A robot arm parks a tool by hanging it at the front edge of the robot's roof, and this piece holds it there. With the parked tool's upright axis as datum, the roof begins 76 mm behind, and two M6 threads lie under it 100 mm behind and 35 mm to either side. The tool has a neck of 38 mm diameter below a flange of 72 mm, and weighs up to 2 kg. Two 5.2 mm holes in the flange, 10.5 mm behind the axis and 29.5 mm to either side, take locating pins of 5 mm. The arm brings the tool in level from the front, then lowers it, and may press down with 200 N. The next dock is 158 mm away. Outdoor use; 60 a year.

The tool comes in from the front and hangs by its flange, so a flat fork is enough: the neck slides into the slot and the flange rests on both prongs. It is laser cut from 6 mm S235, 163 x 100 mm.

The slot is 39 mm wide, 0.5 mm clear of the neck on each side, and opens to 51 mm at the mouth to forgive the arm's error. Its end is rounded to follow the neck.

Two reamed 5 mm holes take pressed-in pins, which fix the tool's place and angle. They leave about 9 mm of steel to the slot's rounded end.

At the roof's edge, 220 N x 76 mm = 17 N m bends a full section of 100 x 6 mm: 28 MPa, so the fork stays put under a clumsy docking. Two 6.6 mm holes take the screws. The plate is tumbled, then powder coated against rain, with the two reamed holes plugged, since powder in them would spoil the pins' press fit.

CAD program (build123d, mm):

```python
"""Tool dock. A fork for a neck of 19 mm half width. The origin lies on the parked tool's axis, level with the plate's underside; x runs back toward the roof."""

import math
from typing import NamedTuple
from build123d import *

CLEAR = {3: 3.4, 4: 4.5, 5: 5.5, 6: 6.6, 8: 9, 10: 11, 12: 13.5, 16: 17.5}
COUNTERBORE = {3: 6.5, 4: 8, 5: 10, 6: 11, 8: 15, 10: 20}
SUNK_HEAD = {3: 6.72, 4: 8.96, 5: 11.2}
DRILL_POINT = 118
SPACER_RADIUS = 19
BOX_FRONT = 1046
PANEL = 2
TUBE = 40
SEAL = 2
BOX_FRAME = BOX_FRONT + PANEL + SEAL
DOCK_OUT = 76
DOCK_THICK = 6
DOCK_PIN = (5, 26)
DOCK_PIN_AT = (10.5, 29.5)


class Drilled(NamedTuple):
    """A hole from "at" along "way": d to its full depth, tapped "tap" to "thread", with a countersink or a counterbore (d, depth)."""

    at: tuple
    way: tuple
    d: float
    depth: float
    tap: float = 0
    thread: float = 0
    sink: float = 0
    pocket: tuple = ()
    blind: bool = False
    reamed: bool = False


DOWN = (0, 0, -1)


def clearance(at, way, size, depth, sunk=False, pocket=0):
    return Drilled(tuple(at), tuple(way), CLEAR[size], depth, sink=SUNK_HEAD[size] + 0.1 if sunk else 0, pocket=(COUNTERBORE[size], pocket) if pocket else ())


def polar(radius, angle, z=0):
    return radius * math.cos(math.radians(angle)), radius * math.sin(math.radians(angle)), z


def outline(points, plane=Plane.XY):
    """A face through the corners (u, v); a third number rounds that corner."""
    with BuildSketch() as sketch:
        Polygon(*[p[:2] for p in points], align=None)
        for u, v, radius in (p for p in points if len(p) == 3):
            fillet(sketch.vertices().sort_by_distance((u, v, 0))[0], radius)
    face = sketch.face()
    return plane * (face if face.normal_at().Z > 0 else -face)


def hole_profile(h):
    r, mouth, lift = h.d / 2, (h.tap or h.d) / 2, 0.2
    start = [(h.pocket[0] / 2, -lift), (h.pocket[0] / 2, h.pocket[1]), (mouth, h.pocket[1])] if h.pocket else [(h.sink / 2 + lift, -lift), (mouth, h.sink / 2 - mouth)] if h.sink else [(mouth, -lift)]
    wall = [(mouth, h.thread), (r, h.thread), (r, h.depth)] if h.tap and h.blind else [(mouth, h.depth)]
    return [(0, -lift), *start, *wall, (0, h.depth + h.blind * r / math.tan(math.radians(DRILL_POINT / 2)))]


def drill(holes):
    """Takes the holes out of the piece in hand."""
    if holes:
        tools = [Solid.revolve(Face(Wire.make_polygon([polar(r, 40, z) for r, z in hole_profile(h)])), 360, Axis.Z) for h in holes]
        add([tool.moved(Location(Plane(h.at, z_dir=h.way))) for tool, h in zip(tools, holes)], mode=Mode.SUBTRACT)


def plate(points, thick, holes=(), windows=()):
    """A flat piece on z = 0. windows: (x, y, width, height, corner radius)."""
    with BuildPart() as piece:
        with BuildSketch():
            add(outline(points))
            for x, y, width, height, radius in windows:
                with Locations((x, y)):
                    RectangleRounded(width, height, radius, mode=Mode.SUBTRACT)
        extrude(amount=thick)
        drill(holes)
    return piece.part


def dock_holes():
    return [clearance((DOCK_OUT + BOX_FRAME - BOX_FRONT + TUBE / 2, y, DOCK_THICK), DOWN, 6, DOCK_THICK) for y in (-35, 35)]


def dock_pin_holes():
    return [Drilled((DOCK_PIN_AT[0], side * DOCK_PIN_AT[1], DOCK_THICK), DOWN, DOCK_PIN[0], DOCK_THICK, reamed=True) for side in (1, -1)]


neck = SPACER_RADIUS
corner = SPACER_RADIUS

slot = neck + 0.5

result = plate([(-45, -50, 6), (DOCK_OUT + 42, -50, 4), (DOCK_OUT + 42, 50, 4), (-45, 50, 6), (-45, slot + 6, 2), (-30, slot, 10), (slot, slot, corner), (slot, -slot, corner), (-30, -slot, 10), (-45, -slot - 6, 2)],
             DOCK_THICK, [*dock_holes(), *dock_pin_holes()])
```
